An upright electric actuator raises and lowers a brush deck through a 60 mm hole in a steel frame plate, and something must hold its upper end. From the hole's centre on the plate's top face, the actuator's upper pin is 153 up, running left to right. It sits between two lugs that reach 26 above the pin and need a flat face there to join.

The plate has M8 threads 154 to each side. A battery's feet end 35 behind the centre, and the bay's walls stand 232 to each side. The actuator is rated at 1,500 N and can reach 1,800 N, in either direction. It is a dry, indoor space. We build 300 machines a year, with one each.

The load sits in the middle, high above two bolts, so a bridge over the actuator is the direct answer. One strip of S235, 60 wide and 8 thick, is laser-cut and bent four times: foot, leg, crossbar, leg, foot. That avoids welded corners.

The crossbar's underside is 179 above the plate, where the lugs end. Taken as a simple beam over 236 mm, 1,800 N gives 106 N m. On 60 × 8² / 6 = 640 mm³ that is 166 MPa, against 235. In 6 mm it would be 295 and yield.

The 60 mm width keeps 5 mm from the battery's feet. The legs stand 114 from the centre inside, so the bends end well before the bolt heads at 154. The feet run out to 170, with a 9 mm hole each.

The part in CadQuery (millimetres):

```python
"""Portal. The centre of the plate's hole, on its top face, is at (0, 760, 360); z is up, and the battery lies toward -y."""

import cadquery as cq

SIDES = (1, -1)  # right, left
CLEAR = {3: 3.4, 4: 4.5, 5: 5.5, 6: 6.6, 8: 9, 10: 11}  # clearance holes, ISO 273 medium
FRAME_Z = 360
LUG_T = 12
LINK_T = 8
DECK_TOP = 200
GUIDE_L = 50
DECK_SPRING = (26, 2.5, GUIDE_L - LINK_T)  # outside, wire, fitted length
YOKE_Z = DECK_TOP + LUG_T + DECK_SPRING[2]
RAM_Y = 760
RAM_L = 225
CHEEK_RISE = 26
RAM_Z = YOKE_Z + LINK_T + CHEEK_RISE
PORTAL_X, PORTAL_T, PORTAL_BOLTS = 118, 8, [(s * 154, RAM_Y) for s in SIDES]


def both(half):
    """An outline from its right half."""
    return half + [(-u, v) for u, v in half[::-1]]


t, top = PORTAL_T, RAM_Z + RAM_L + CHEEK_RISE
inside, outside, end = PORTAL_X - t / 2, PORTAL_X + t / 2, PORTAL_X + 52


def bends(body, levels):
    """The edges across the sheet at these heights, without those at the ends of the feet."""
    return body.edges("|Y").filter(
        lambda e: round(e.Center().z) in levels and abs(e.Center().x) < end - 1
    )


portal = (
    cq.Workplane("XZ", origin=(0, RAM_Y + 30, 0))
    .polyline(both([
        (inside, top),
        (inside, FRAME_Z),
        (end, FRAME_Z),
        (end, FRAME_Z + t),
        (outside, FRAME_Z + t),
        (outside, top + t),
    ]))
    .close()
    .extrude(60)
)
portal = bends(portal, (FRAME_Z + t, top)).fillet(1.5 * t)
portal = bends(portal, (FRAME_Z, top + t)).fillet(2.5 * t)

bolt_holes = (
    cq.Workplane("XY", origin=(0, 0, FRAME_Z))
    .pushPoints(PORTAL_BOLTS)
    .circle(CLEAR[8] / 2)
    .extrude(t)
)

result = portal.cut(bolt_holes)
```
